Housing and cylinder of a small air gripper on a robot arm; 800 a year. Datum: centre of the base, x along the cylinder, z up.

- Tool plate: four M4 screws on 24 (x) × 21 mm, 6 mm deep; two 3 mm dowels at y = ±9.
- A 20 mm piston slides along x at z = 14.5, with 8 bar on its −x side. Its seal travels to x = −4.2.
- M22 × 0.75 caps close ends 45 mm apart, seating 6.9 mm deep at −x and 4.8 mm at +x. The −x cap's 22.22 mm head, with O-ring, is 2.4 mm deep.
- Two 3 mm levers turn on 4 × 14 mm pins at x = ±7, z = 36, loaded with 430 and 330 N. One enters the cylinder between x = −2 and 9.
- Jaws sweep down to z = 41.5.
- Optional 4 mm round switches face magnets 41° either side of upright.
- Rating disc, 17.8 × 1 mm, on one side.
- Width up to 30 mm.

Nearly everything outside runs along x, so the body is sawn from an extruded 6061-T6 bar. The profile brings a 15 mm ridge for the levers and two 4.2 mm C-grooves for the switches, 2.2 mm from the bore.

At 27 mm wide the walls beside the bore are 3.5 mm, and 2.5 mm under the disc's seat. At 8 bar that is 0.8 × 10 / 2.5 = 3.2 MPa, so room for threads decides the width, not pressure. The M4 holes sit in the corners under the bore's curve, where about 0.9 mm is left at the drilled end.

A 3.08 mm slot guides the levers sideways and leaves 6 mm cheeks for the pins. The window into the bore runs from x = −2.6 to 10.2, clear of the lever and of the seal. Its ends are chamfered for the piston's guide rings. The ridge stops at z = 40.5, 1 mm under the jaws. Hard anodising gives the bore and slot a wearing surface.

CAD program (build123d, mm):

```python
"""Body."""

import math
from build123d import *

BODY_L = 45
BODY_W = 27
SHOULDER_Z = 25.5  # at the outer edge
SHOULDER_SLOPE = 30
RIDGE_W = 15
RIDGE_Z = 40.5
RIDGE_TOP_L = 29  # between the two 45 degree ends
RIDGE_TOP_R = 2
RIDGE_END_R = 5
RIDGE_ROOT_R = 0.8
PROFILE_R = 0.5
CORNER_EDGE = 0.3  # chamfer on the four upright corners
GROOVE_D = 4.2  # C-slot for 4 mm round cylinder switches
GROOVE_MOUTH = 2.7
GROOVE_ANGLE = 41  # from upright, about the bore
GROOVE_RADIUS = 14.3
SLOT_W = 3.08
SLOT_FLOOR_Z = 27.3
SLOT_DIP_Z = 25.4  # the slot is deeper under the drive lever
SLOT_DIP_L = 8
SLOT_DIP_X = 3.5
SLOT_SAW_D = 50
BORE_Z = 14.5
BORE_D = 20  # H7 once it is hard anodised and polished
BORE_LEAD = 0.3  # lead-in for the seal
LEAD_ANGLE = 30
WINDOW_X = (-2.6, 10.2)  # undercut from the bore to the slot; the seal's groove stops 1.3 short of its edge
WINDOW_EDGE = 0.3  # chamfer for the guide rings, which run under its ends
WINDOW_D = 8
WINDOW_TOP_Z = 25.9
MOUNT_X = 24  # four M4 threads in the base, in the thick corners beside the bore, for the take-out tool
MOUNT_Y = 21
MOUNT_D = 4
MOUNT_CORE_D = 3.3
MOUNT_DEPTH = 7  # screws go in 6
MOUNT_CORE_DEPTH = 8.1
LOCATOR_PITCH = 18  # two holes 3 H7 in the base, for the tool's dowels ISO 8734
LOCATOR_D = 3
LOCATOR_CORE_D = 2.8
LOCATOR_DEPTH = 5
LOCATOR_CORE_DEPTH = 5.6
MOUTH = 0.3  # chamfer at the mouths of large holes
SMALL_MOUTH = 0.15
DOWEL_PRESS = 0.02  # the pivot pins' holes are reamed so much under size
DRILL_POINT = 0.3  # length of a drill's point, per diameter
DISC_T = 1
DISC_SEAT_D = 18
DISC_Z = 11.2
CAP_SEAT_D = 22.3
CAP_SEAT_LEAD = 0.5  # lead-in for the O-ring
CAP_L = 6.9
CAP_HEAD_L = 0.9
CAP_THREAD_D = 22  # M22 x 0.75
CAP_THREAD_PITCH = 0.75
ORING_GROOVE_W = 1.5
SPRING_CAP_L = 4.8  # it stops the piston 0.5 beyond the stroke if the jaws are off
PIVOT_X = 7
PIVOT_Z = 36
PIVOT_D = 4


def turned(x, y, degrees):
    """The point (x, y), turned anticlockwise about the origin."""
    a = math.radians(degrees)
    return x * math.cos(a) - y * math.sin(a), x * math.sin(a) + y * math.cos(a)


GROOVE_Y, GROOVE_RISE = turned(0, GROOVE_RADIUS, -GROOVE_ANGLE)
RIDGE_ROOT_Z = SHOULDER_Z + (BODY_W - RIDGE_W) / 2 * math.tan(math.radians(SHOULDER_SLOPE))
RIDGE_END_Z = RIDGE_Z - (BODY_L - RIDGE_TOP_L) / 2
CAP_CORE_D = CAP_THREAD_D - CAP_THREAD_PITCH
CAP_SEAT_L = CAP_HEAD_L + ORING_GROOVE_W
TAP_RUN_OUT = 1.5 * CAP_THREAD_PITCH
ON_BASE = (Align.CENTER, Align.CENTER, Align.MIN)


def rounded(corners):
    """A face through corners (x, y, radius), given anticlockwise."""
    with BuildSketch() as face:
        Polygon(*[corner[:2] for corner in corners], align=None)
        for x, y, radius in corners:
            if radius:
                fillet(face.vertices().sort_by_distance((x, y, 0))[0], radius)
    return face.sketch


def base_hole(d, depth, core_d, core_depth):
    """A blind hole from z = 0 upward: its chamfer, its tapped or reamed part, and the drilled hole beyond."""
    with BuildPart() as hole:
        with BuildSketch(Plane.XZ):
            Polygon((0, 0), (d / 2 + SMALL_MOUTH, 0), (d / 2, SMALL_MOUTH), (d / 2, depth), (core_d / 2, depth),
                    (core_d / 2, core_depth), (0, core_depth + core_d * DRILL_POINT), align=None)
        revolve(axis=Axis.Z)
    return hole.part


def lead(length):
    """How much wider, a side, a lead-in of that length makes a mouth."""
    return length * math.tan(math.radians(LEAD_ANGLE))


def body_profile():
    """The section of the extruded bar, without its hole."""
    half = [(BODY_W / 2, 0, PROFILE_R), (BODY_W / 2, SHOULDER_Z, PROFILE_R),
            (RIDGE_W / 2, RIDGE_ROOT_Z, RIDGE_ROOT_R), (RIDGE_W / 2, RIDGE_Z, PROFILE_R)]
    with BuildSketch() as profile:
        add(rounded(half + [(-y, z, r) for y, z, r in reversed(half)]))
        for side in (1, -1):
            with Locations(Location((side * GROOVE_Y, BORE_Z + GROOVE_RISE), -side * SHOULDER_SLOPE)):
                Circle(GROOVE_D / 2, mode=Mode.SUBTRACT)
                Rectangle(GROOVE_MOUTH, GROOVE_MOUTH, align=(Align.CENTER, Align.MIN), mode=Mode.SUBTRACT)
    return profile.sketch


def body_side():
    """The body seen from the side, with the ridge's sloping ends."""
    half = [(BODY_L / 2, 0, 0), (BODY_L / 2, RIDGE_END_Z, RIDGE_END_R), (RIDGE_TOP_L / 2, RIDGE_Z, RIDGE_TOP_R)]
    return rounded(half + [(-x, z, r) for x, z, r in reversed(half)])


def cap_thread(depth):
    """(depth, radius) from the end of a cap's thread in the body, over its shoulder, into the cylinder."""
    return [(depth - TAP_RUN_OUT, CAP_THREAD_D / 2), (depth - TAP_RUN_OUT, CAP_CORE_D / 2), (depth, CAP_CORE_D / 2),
            (depth, BORE_D / 2 + lead(BORE_LEAD)), (depth + BORE_LEAD, BORE_D / 2)]


def window():
    """What the undercut takes from the top of the bore, with the chamfers at its ends."""
    (near, far), bore = WINDOW_X, BORE_D / 2
    ease = 2 * WINDOW_EDGE
    with BuildPart() as cut:
        with BuildSketch(Plane.XY.offset(BORE_Z)):
            Polygon((far + ease, 0), (far + ease, bore - WINDOW_EDGE), (far, bore + WINDOW_EDGE), (far, BORE_D),
                    (near, BORE_D), (near, bore + WINDOW_EDGE), (near - ease, bore - WINDOW_EDGE), (near - ease, 0),
                    align=None)
        revolve(axis=Axis((0, 0, BORE_Z), (1, 0, 0)))
        with Locations((0, 0, WINDOW_TOP_Z - WINDOW_D / 2)):
            Cylinder(WINDOW_D / 2, BODY_L, rotation=(0, 90, 0), mode=Mode.INTERSECT)
    return cut.part


end, seat, thread = BODY_L / 2, CAP_SEAT_D / 2, CAP_THREAD_D / 2
near = [(0, 0), (0, seat + lead(CAP_SEAT_LEAD)), (CAP_SEAT_LEAD, seat), (CAP_SEAT_L, seat), (CAP_SEAT_L, thread),
        *cap_thread(CAP_L)]
far = [(0, 0), (0, thread + MOUTH), (MOUTH, thread), *cap_thread(SPRING_CAP_L)]
with BuildPart() as body:
    extrude(Plane.YZ * body_profile(), end, both=True)
    extrude(Plane.XZ * body_side(), BODY_W, both=True, mode=Mode.INTERSECT)
    with BuildSketch() as plan:
        Rectangle(BODY_L, BODY_W)
        chamfer(plan.vertices(), CORNER_EDGE)
    extrude(amount=RIDGE_Z, mode=Mode.INTERSECT)
    # cylinder, with a thread for a cap at each end
    with BuildSketch(Plane.XY.offset(BORE_Z)):
        Polygon(*[(end - s, r) for s, r in far], *[(s - end, r) for s, r in reversed(near)], align=None)
    revolve(axis=Axis((0, 0, BORE_Z), (1, 0, 0)), mode=Mode.SUBTRACT)
    # lever slot, and the window from it to the cylinder
    with BuildSketch(Plane.XZ):
        with Locations((0, SLOT_FLOOR_Z)):
            Rectangle(BODY_L, RIDGE_Z, align=(Align.CENTER, Align.MIN))
        with Locations((SLOT_DIP_X, SLOT_DIP_Z + SLOT_SAW_D / 2)):
            SlotCenterToCenter(SLOT_DIP_L, SLOT_SAW_D)
    extrude(amount=SLOT_W / 2, both=True, mode=Mode.SUBTRACT)
    add(window(), mode=Mode.SUBTRACT)
    # pivot holes, reamed through both cheeks
    with Locations(Plane.XZ.offset(RIDGE_W / 2)), Locations((PIVOT_X, PIVOT_Z), (-PIVOT_X, PIVOT_Z)):
        CounterSinkHole((PIVOT_D - DOWEL_PRESS) / 2, PIVOT_D / 2 + SMALL_MOUTH, RIDGE_W, 90)
    # seat of the rating disc
    with Locations(Pos(0, -BODY_W / 2, DISC_Z) * Rot(-90, 0, 0)):
        Cylinder(DISC_SEAT_D / 2, DISC_T, align=ON_BASE, mode=Mode.SUBTRACT)
        Cone(DISC_SEAT_D / 2 + MOUTH, DISC_SEAT_D / 2, MOUTH, align=ON_BASE, mode=Mode.SUBTRACT)
    # base: mounting threads and dowel holes
    with GridLocations(MOUNT_X, MOUNT_Y, 2, 2):
        add(base_hole(MOUNT_D, MOUNT_DEPTH, MOUNT_CORE_D, MOUNT_CORE_DEPTH), mode=Mode.SUBTRACT)
    with GridLocations(0, LOCATOR_PITCH, 1, 2):
        add(base_hole(LOCATOR_D, LOCATOR_DEPTH, LOCATOR_CORE_D, LOCATOR_CORE_DEPTH), mode=Mode.SUBTRACT)

result = body.part
```
